A 49 kg indoor guide robot rolls on four swivelling casters, each hung above a slot in its steel chassis plate, and this part is the caster's seat; 2,000 are needed a year. Measured from the plate's top at the swivel axis, the slot is 92 mm wide and must stay free for the turning wheel, the caster's 32 mm mounting face lies 36 mm up with an M8 stem standing 15 mm above it, four M4 threads wait in the plate at x ±65.5 and y ±16 mm (x across the slot), and a cover closes the space 60 mm up. When the robot is about to tip, two casters carry all of it, so one seat takes 240 N upward, together with 72 N sideways at the wheel's axle, 43 mm below the mounting face and 15 mm off the swivel axis.

The seat has to bridge a 92 mm slot and hold the caster 36 mm above the plate, so I fold a top hat from one strip of S235: laser cut, bent four times and zinc plated. Inside it is 98 mm wide, which leaves 3 mm beyond the slot on each side.

The top is the weak section. It is 54 mm wide, less the 9 mm stem hole. Taken as a simple beam it sees 240 × 101 / 4 = 6,060 N mm, the side load adds 72 × 43 / 2 = 1,550, and the upward load, 15 mm off the swivel axis, adds 240 × 15 / 2 = 1,800. On 2.66 mm sheet these 9,410 N mm make 177 MPa, below the yield of 235. The next thinner gauge, 1.9 mm, would reach 348 MPa.

The feet run out to 150 mm overall. Their 4.5 mm holes then lie clear of the bends, so the M4 heads sit flat. The M8 stem has 12.3 mm left above the sheet for its nut.

The part in CadQuery (millimetres):

```python
"""Caster bracket."""

import cadquery as cq


def corners(w, h, at=(0, 0)):
    return [(at[0] + i * w / 2, at[1] + j * h / 2) for i in (-1, 1) for j in (-1, 1)]


GAUGE_12 = 2.66
CLEAR = {3: 3.4, 4: 4.5, 5: 5.5, 6: 6.6, 8: 9}  # ISO 273 medium
PLATE_TOP = 32
CASTER_H = 68
CASTER_SPAN, CASTER_FEET, CASTER_BRACKET_W, CASTER_FOOT_HOLES = 98, 150, 54, corners(131, 32)


def hat(inside, height, over, t, width):
    """A top-hat strip along x on z = 0: inside wide and height high underneath, and over across its feet."""
    leg, foot, top = inside / 2, over / 2, height + t
    return (
        cq.Workplane("XZ")
        .polyline([
            (-foot, 0), (-leg, 0), (-leg, height), (leg, height), (leg, 0), (foot, 0),
            (foot, t), (leg + t, t), (leg + t, top), (-leg - t, top), (-leg - t, t), (-foot, t),
        ])
        .close()
        .extrude(width / 2, both=True)
        # inside of the bends
        .edges("|Y")
        .filter(lambda e: abs(e.Center().x) < foot - t and t / 2 < e.Center().z < top - t / 2)
        .fillet(t)
        # outside of the bends
        .edges("|Y and (>Z or <Z)")
        .filter(lambda e: abs(e.Center().x) < foot - t)
        .fillet(2 * t)
    )


result = (
    hat(CASTER_SPAN, CASTER_H - PLATE_TOP, CASTER_FEET, GAUGE_12, CASTER_BRACKET_W)
    .faces(">Z")
    .workplane(origin=(0, 0, 0))
    .hole(CLEAR[8])
    .pushPoints(CASTER_FOOT_HOLES)
    .hole(CLEAR[4])
)
```
